Design the first reduction gear of a micro servo, turning at up to 6,200 rpm on a fixed 0.8 mm steel pin. Heights are from the deck it stands on; a keeper sits above at 1.65 mm. The motor's pinion, 3.5 mm to one side, has 9 teeth of module 0.2, shifted +0.25 and thickened by 0.05 module, from 0.35 to 1.85 mm.

It drives a wheel 4.25 mm to the other side: 33 teeth of module 0.2, shifted -0.25 and thinned by 0.25 module, whose top is at 0.55 mm. Above that wheel, on the same axis, turns a pinion 2.75 mm across. All flanks are at 25 degrees. Backlash is 0.04 mm at the motor and 0.03 mm at the driven wheel, and tooth loads at stall are 0.6 and 1.5 N. It runs greased, and 100,000 are needed a year.

The driven wheel lies low and the motor's pinion reaches high, so this gear has its own pinion underneath and its wheel on top. The wheel starts at 0.8 mm and clears the driven one by 0.25 mm. Total height is 1.55 mm, which leaves 0.1 mm of float under the keeper.

The 3.5 mm centre distance gives the wheel 26 teeth. With a shift of -0.25 it measures 5.48 mm over the tips and passes the neighbouring 2.75 mm pinion with 0.13 mm to spare. The small end has nine teeth, shifted +0.5 and thickened by 0.25 module, because at 1.5 N its roots are the weak place. They stand 0.36 mm outside the bore.

Acetal suits these loads and slides well on steel. The gear is moulded in one piece with a 0.82 mm bore and a lead-in at the pinion end, which meets the pin first. The gate sits in a 0.15 mm well in the wheel's back, so its stub cannot rub on the keeper.

The part in CadQuery (millimetres):

```python
"""First gear, drawn upside down: z = 0 is the wheel's back, which faces the keeper, and the pinion end on top is the one that stands on the deck."""

import math
import cadquery as cq

FINE_LEAD_IN = 0.1  # chamfer
WALL = 1.05
MOTOR_TOP = 11
OUTER_PIN_D = 0.8
BORE_PLAY = 0.02  # precision moulded: bores +0.02/0, and axes within 0.02, since one mould half forms all their seats
MESHES = [(0.2, 9, 26, 0.25, -0.25, 0.05, 0.04),
          (0.2, 9, 33, 0.5, -0.25, 0.25, 0.03),
          (0.25, 8, 26, 0.55, -0.12, 0.25, 0.03),
          (0.3, 8, 20, 0.5, 0.04, 0.25, 0.02),
          (0.3, 8, 20, 0.2, 0.34, 0, 0.03)]
PRESSURE_ANGLE = 25  # for thick roots on few teeth
ADDENDUM, DEDENDUM = 0.95, 1.15  # in modules
GEAR_GAP = 0.25
FACE_1 = 0.55
FACE_2 = 0.75
LEVEL_1 = MOTOR_TOP + WALL
LEVEL_2 = LEVEL_1 + FACE_1 + GEAR_GAP
GATES = [(1.7, 0.5), (2.1, 0.5), (2.2, 0.5), (1.7, 0.9), (2, 0.7)]
GATE_WELL_DEPTH, GATE_WELL_MARGIN = 0.15, 0.15


def polar(radius, degrees):
    return radius * math.cos(math.radians(degrees)), radius * math.sin(math.radians(degrees))


def gear_outline(module, teeth, shift, gain, backlash, first_tooth):
    """Involute teeth with full-round roots that run tangent into both flanks; one tooth points along the angle first_tooth."""
    pressure = math.radians(PRESSURE_ANGLE)
    pitch_r = module * teeth / 2
    base_r, tip_r, root_r = pitch_r * math.cos(pressure), pitch_r + module * (ADDENDUM + shift), pitch_r - module * (DEDENDUM - shift)
    thickness = module * (math.pi / 2 + 2 * shift * math.tan(pressure) + gain) - backlash / 2

    def half_angle(r):
        roll = math.acos(min(base_r / r, 1))
        return math.degrees(thickness / (2 * pitch_r) + math.tan(pressure) - pressure - math.tan(roll) + roll)

    def half_gap(r):
        return math.pi / teeth - math.radians(half_angle(r))

    # The root's round meets the flank where this is radial, under the base circle, or else on the involute
    centre_r = root_r / (1 - math.sin(half_gap(base_r)))
    round_r = centre_r * math.cos(half_gap(base_r))
    if round_r > base_r:
        for _ in range(20):
            centre_r = root_r + base_r * half_gap(centre_r)
        round_r = math.hypot(base_r, math.sqrt(centre_r ** 2 - base_r ** 2) - (centre_r - root_r))
    foot_r, step = max(base_r, round_r), 360 / teeth
    middle_r, foot_angle = (foot_r + tip_r) / 2, half_angle(foot_r)
    outline = cq.Workplane("XY").moveTo(*polar(round_r, first_tooth - foot_angle))
    for middle in (first_tooth + k * step for k in range(teeth)):
        if round_r < foot_r:
            outline = outline.lineTo(*polar(foot_r, middle - foot_angle))
        outline = (
            outline
            .threePointArc(polar(middle_r, middle - half_angle(middle_r)), polar(tip_r, middle - half_angle(tip_r)))
            .threePointArc(polar(tip_r, middle), polar(tip_r, middle + half_angle(tip_r)))
            .threePointArc(polar(middle_r, middle + half_angle(middle_r)), polar(foot_r, middle + foot_angle))
        )
        if round_r < foot_r:
            outline = outline.lineTo(*polar(round_r, middle + foot_angle))
        outline = outline.threePointArc(polar(root_r, middle + step / 2), polar(round_r, middle + step - foot_angle))
    return outline.close()


def pinion_outline(mesh, toward):
    module, teeth, _, shift, _, gain, backlash = MESHES[mesh]
    return gear_outline(module, teeth, shift, gain, backlash, toward)


def wheel_outline(mesh, toward):
    module, _, teeth, _, shift, gain, backlash = MESHES[mesh]
    return gear_outline(module, teeth, shift, -gain, backlash, toward + 180 / teeth)


def gate_well(mesh):
    """The recess round the gate in the back of a wheel."""
    radius, d = GATES[mesh]
    return cq.Workplane("XY").center(radius, 0).circle(d / 2 + GATE_WELL_MARGIN).extrude(GATE_WELL_DEPTH)


number = 1
face = FACE_2
height = LEVEL_2 + FACE_2 - LEVEL_1
axle_d = OUTER_PIN_D
wheel_toward = 0
pinion_toward = 180

bore_d = axle_d + BORE_PLAY
gear = (
    wheel_outline(number - 1, wheel_toward).extrude(face)
    .union(pinion_outline(number, pinion_toward).extrude(height))
    .faces(">Z").workplane(origin=(0, 0, height))
    .cskHole(bore_d, bore_d + 2 * FINE_LEAD_IN, 90)
    .cut(gate_well(number - 1))
)

result = gear
```
